Under each rear rotor hangs a hollow arm that carries a spinning spray head. It's split along the plane y = 0, and you have the -y half. Two per aircraft, 60,000 a year.

Datum is the pod's centre on the rotor axis. x is outward, and d is the distance down that axis.

- At the top it grips a fixed aluminium spigot, 23.5 mm across, which ends at d = 159. The spigot has a knurl from d = 137 to 146 and a groove 21 mm across from d = 147 to 151. The rotor's clamp and bolt heads turn above d = 137.
- At the bottom it holds a motor on an axis parallel to the rotor's at x = -80. The motor is 44 mm across, from d = 307 to 345, with a groove 41.6 mm across from d = 324 to 327. From d = 333.5 down, the head's own housing covers the motor, 50 mm across, so the arm must end above it.
- The other half has screw pilots for 2.9 mm screws at (x, d) = (-19, 148), (19, 148), (-108, 321) and (-39, 246.5).

An 8 mm hose and a 4 mm cable run inside. The hose leaves downward at x = -45. Head and motor weigh about 0.25 kg, in rotor wash and pesticide.

Splitting the arm lengthwise lets hose and cable be laid in rather than threaded through. So this is an open half shell in PA6-GF30, stiff enough to hold the head steady in the wash. It is injection moulded and parted at its seam.

- The tube part is 32 mm outside with a 3 mm wall. It leaves room for hose and cable side by side and turns inboard through a 40 mm bend, which the hose can follow.
- It starts at d = 138, below the turning bolt heads. Its bore there is 0.08 mm smaller than the spigot, so the screws draw it onto the knurl and it can't turn.
- Ribs stand in both grooves, one on the spigot and one on the motor. They carry the weight, so nothing relies on friction to stay up.
- The motor sits in a 50 mm cup, with a 12 mm passage beside it for the hose.
- Four ears have 3.2 mm clearance holes. The face stops 0.2 mm short of the middle, so the screws clamp spigot and motor before the halves meet.

CAD program (build123d, mm):

```python
"""Lance cover."""

from functools import cache
from math import radians, sin, tan
from build123d import *

CUT = Mode.SUBTRACT
DRAFT = 1
CLEAR = {2.9: 3.2, 3: 3.4, 3.5: 3.9, 4: 4.5, 5: 5.5}
BELL_TOP = 99
ADAPTER_D = 23.5
ADAPTER_NECK = 21
ADAPTER_L = 60
ADAPTER_GROOVE = (48, 52)
LANCE_GRIP = 0.08
LANCE = [(0, -138), (0, -236), (-68, -299)]
LANCE_D, LANCE_BEND, LANCE_GAP, LANCE_EAR = 32, 40, 0.2, 8
LANCE_SCREWS = [(-19, -148), (19, -148), (-108, -321), (-39, -246.5)]
ATOMIZER_X, ATOMIZER_D, ATOMIZER_TOP, ATOMIZER_FACE = -80, 50, -280, -345
SPRAY_MOTOR_D = 44
HOSE_HOLE = 12
ELBOW_X = 35


def path(corners, closed=False):
    """Lines through (x, y) or (x, y, radius), with those corners rounded."""
    points, runs = [Vector(*c[:2]) for c in corners], []
    for k, (corner, p) in enumerate(zip(corners, points)):
        if len(corner) < 3 or not corner[2]:
            runs.append([p])
            continue
        a, b = (points[k - 1] - p).normalized(), (points[(k + 1) % len(points)] - p).normalized()
        half, r = radians(a.get_angle(b)) / 2, corner[2]
        runs.append([p + a * (r / tan(half)), p + (a + b).normalized() * (r / sin(half) - r), p + b * (r / tan(half))])
    edges = []
    for run, following in zip(runs, runs[1:] + runs[:closed]):
        if len(run) == 3:
            edges.append(Edge.make_three_point_arc(*run))
        if (following[0] - run[-1]).length > 1e-6:
            edges.append(Edge.make_line(run[-1], following[0]))
    return Wire(edges)


def outline(corners):
    face = Face(path(corners, closed=True))
    return face if face.normal_at().Z > 0 else Face(path(corners[::-1], closed=True))


def disc(d, x=0, y=0):
    return Face(Wire.make_circle(d / 2, Plane((x, y, 0))))


def pad(sketch, start, end, draft=0, on=Plane.XY, mode=Mode.ADD):
    """Extrudes one sketch or several between two levels of a plane; draft narrows them toward the end."""
    faces = [on.offset(start).location * face for face in (sketch if isinstance(sketch, list) else [sketch])]
    return extrude([face if end > start else -face for face in faces], abs(end - start), taper=draft, mode=mode)


def pocket(sketch, start, end, draft=0, on=Plane.XY):
    pad(sketch, start, end, draft, on, CUT)


def holes(d, places, start, end, draft=0, on=Plane.XY):
    pocket([disc(d, *p) for p in places], start, end, draft, on)


def bosses(d, places, start, end, draft=DRAFT, on=Plane.XY):
    pad([disc(d, *p) for p in places], start, end, draft, on)


def spin(corners, on=Plane.XY, mode=Mode.ADD):
    """Revolves a profile of (radius, level) about a plane's normal."""
    return revolve(on.location * Plane.XZ.location * outline(corners), Axis(on.origin, on.z_dir), mode=mode)


def ring(bore, d, start, end, on=Plane.XY, mode=Mode.ADD):
    return spin([(bore / 2, start), (d / 2, start), (d / 2, end), (bore / 2, end)], on, mode)


def pipe(line, d, mode=Mode.ADD):
    return sweep(Plane(line @ 0, z_dir=line % 0).location * disc(d), line, mode=mode)


def mirrored(piece, plane=Plane.XZ):
    with BuildPart() as other:
        add(piece.mirror(plane))
    return other.part


ACROSS = Plane((0, 0, 0), (0, 0, 1), (0, 1, 0))  # sketches in (z, x), levels along y


@cache
def lance_body(inset):
    line = Plane.XZ.location * path([LANCE[0], (*LANCE[1], LANCE_BEND), LANCE[2]])
    r, top, rim = ATOMIZER_D / 2 - inset, ATOMIZER_TOP - inset, ATOMIZER_FACE + 12
    with BuildPart() as lance:
        pipe(line, LANCE_D - 2 * inset)
        spin([(0, top + 1.5), (r, top, 12 - inset), (r, rim), (0, rim)], Plane((ATOMIZER_X, 0, 0), (0, -1, 0), (0, 0, 1)))
    return lance.part


@cache
def lance_half():
    cup = Plane((ATOMIZER_X, 0, 0))
    groove = [-BELL_TOP - z for z in ADAPTER_GROOVE]
    with BuildPart() as half:
        add(lance_body(0))
        bosses(9, [p[::-1] for p in LANCE_SCREWS], 0, LANCE_EAR, 2, ACROSS)
        add(lance_body((ATOMIZER_D - SPRAY_MOTOR_D) / 2), mode=CUT)
        ring(ADAPTER_D - LANCE_GRIP, LANCE_D - 2, -BELL_TOP - ADAPTER_L, LANCE[0][1])
        ring(ADAPTER_NECK + 0.4, LANCE_D - 2, groove[1] + 0.1, groove[0] - 0.1)
        ring(SPRAY_MOTOR_D - 2, ATOMIZER_D - 2, ATOMIZER_FACE + 18.1, ATOMIZER_FACE + 20.9, cup)
        holes(HOSE_HOLE, [(ATOMIZER_X + ELBOW_X, 0)], ATOMIZER_FACE, LANCE[2][1] + 16)
        split(bisect_by=ACROSS.offset(LANCE_GAP))
    return half.part


with BuildPart() as cover:
    add(mirrored(lance_half()))
    holes(CLEAR[2.9], LANCE_SCREWS, 0, LANCE_EAR, on=Plane.XZ)

result = cover.part
```
